A pavement robot's sensors and face sit in a flat, eight-sided head. This part is the wall between its base and its lid. Heights are from the base's top, other positions from the head's middle.

- Base: a flat rim 11 wide, 399 x 373 outside.
- Lid: underside at 95, with 497 x 471 of room inside its brim.
- Two lidars scan all round at heights from 41 to 81, and four cameras look out at 40. The wall mustn't block them, yet they shouldn't be seen.
- Face: at the front, on a plane that leans out by 25 degrees and lies 208 from the middle at height 16. Light pipes, 8 deep, come through it: a smile 184 x 46, whose lower edge is at height 16, and two eyes, 22 square, centred 45 up the slope from that edge and 18 to each side.

It meets sun, rain and the odd knock. 100 a year.

Anything opaque would blind a lidar somewhere, so apart from the face the wall is one see-through piece without posts. I take smoked polycarbonate, 2 mm thick: it hides the sensors and takes knocks better than acrylic. The sheet must be a UV-stabilised grade, or the sun yellows it, and its tint must pass the lidars' near infrared, which not every smoke does.

The face's plane leans out by 25 degrees, and I give all eight sides that slope. The part can then be vacuum-formed as a pan and lifts off its tool easily. It grows from about 402 x 376 mm at the base to 490 x 464 at the top, inside the lid's brim. The top edge ends just under the lid.

The pan's floor is routed out except for a flange about 12 mm wide, which is bonded to the base's rim. Upright corners have a 14 mm radius, so that the sheet stretches evenly.

Smile and eyes are routed 0.25 mm larger than their light pipes all round. How far the sloping, stretched sheet bends the lidars' beams has to be tested.

CAD program (CadQuery, mm):

```python
"""Head band."""

import math
import cadquery as cq

BAND_Z = 968
LID_Z = 1054
HEAD_TOP = 1066
BAND_L, BAND_W, BAND_CORNER, BAND_DRAFT, BAND_WALL = 482, 456, 70, 25, 2
LID_WALL = 2.8
FACE_Z = 984
MOUTH = [(75, 0), (75, 25), (92, 25), (92, 46), (56, 46), (56, 20)]  # half of the smile, across and up the band
EYE, EYE_AT = 22, (18, 45)
BASE_RIM = 11


def sin(degrees):
    return math.sin(math.radians(degrees))


def cos(degrees):
    return math.cos(math.radians(degrees))


def tan(degrees):
    return math.tan(math.radians(degrees))


def mirrored(half):
    """Corners on the +x side, from the bottom up, and their images on the -x side."""
    return [*half, *[(-x, y) for x, y in reversed(half)]]


def head_plan(z, by=0, radius=10):
    """The head's octagon at height z, on the slope of its band, set in by so much."""
    by += (LID_Z - z) * tan(BAND_DRAFT)
    x, y, c = BAND_L / 2 - by, BAND_W / 2 - by, BAND_CORNER - by * (2 - math.sqrt(2))
    points = mirrored([(x - c, -y), (x, c - y), (x, y - c), (x - c, y)])
    plan = cq.Sketch().polygon([*points, points[0]]).vertices().fillet(radius)
    return plan.moved(cq.Location(cq.Vector(0, 0, z)))


LID_UNDER = HEAD_TOP - LID_WALL
FACE_PLANE = cq.Plane(
    origin=(-BAND_L / 2 + (LID_Z - FACE_Z) * tan(BAND_DRAFT), 0, FACE_Z),
    xDir=(0, -1, 0),
    normal=(-cos(BAND_DRAFT), 0, -sin(BAND_DRAFT)),
)


def band_form(wall):
    plans = [head_plan(z, wall / cos(BAND_DRAFT), 14 - wall) for z in (BAND_Z + wall, LID_UNDER - 0.3)]
    return cq.Workplane("XY").placeSketch(*plans).loft().faces("<Z").edges().fillet(3.5 - wall)


WINDOW_GAP = 0.25
BAND_OPENING = head_plan(BAND_Z - 3, BASE_RIM - 0.5, 11.5).moved(cq.Location(cq.Vector(0, 0, 3)))
smile = cq.Wire.makePolygon([cq.Vector(x, y, 0) for x, y in mirrored(MOUTH)], close=True)
FACE_MOUTH = cq.Sketch().face(smile.fillet2D(2, smile.Vertices()).offset2D(WINDOW_GAP)[0])
FACE_EYES = (
    cq.Sketch()
    .push([(s * EYE_AT[0], EYE_AT[1]) for s in (-1, 1)])
    .rect(EYE + 2 * WINDOW_GAP, EYE + 2 * WINDOW_GAP)
    .reset()
    .vertices()
    .fillet(2 + WINDOW_GAP)
)


def make_head_band():
    """Smoked polycarbonate, through which lidars and cameras look. The base's top is z = 968, and the face looks toward -x."""
    opening = cq.Workplane("XY").placeSketch(BAND_OPENING).extrude(BAND_WALL + 0.5)
    windows = cq.Workplane(FACE_PLANE).placeSketch(FACE_MOUTH, FACE_EYES).extrude(-5)
    return band_form(0).cut(band_form(BAND_WALL)).cut(opening).cut(windows)


result = make_head_band()
```
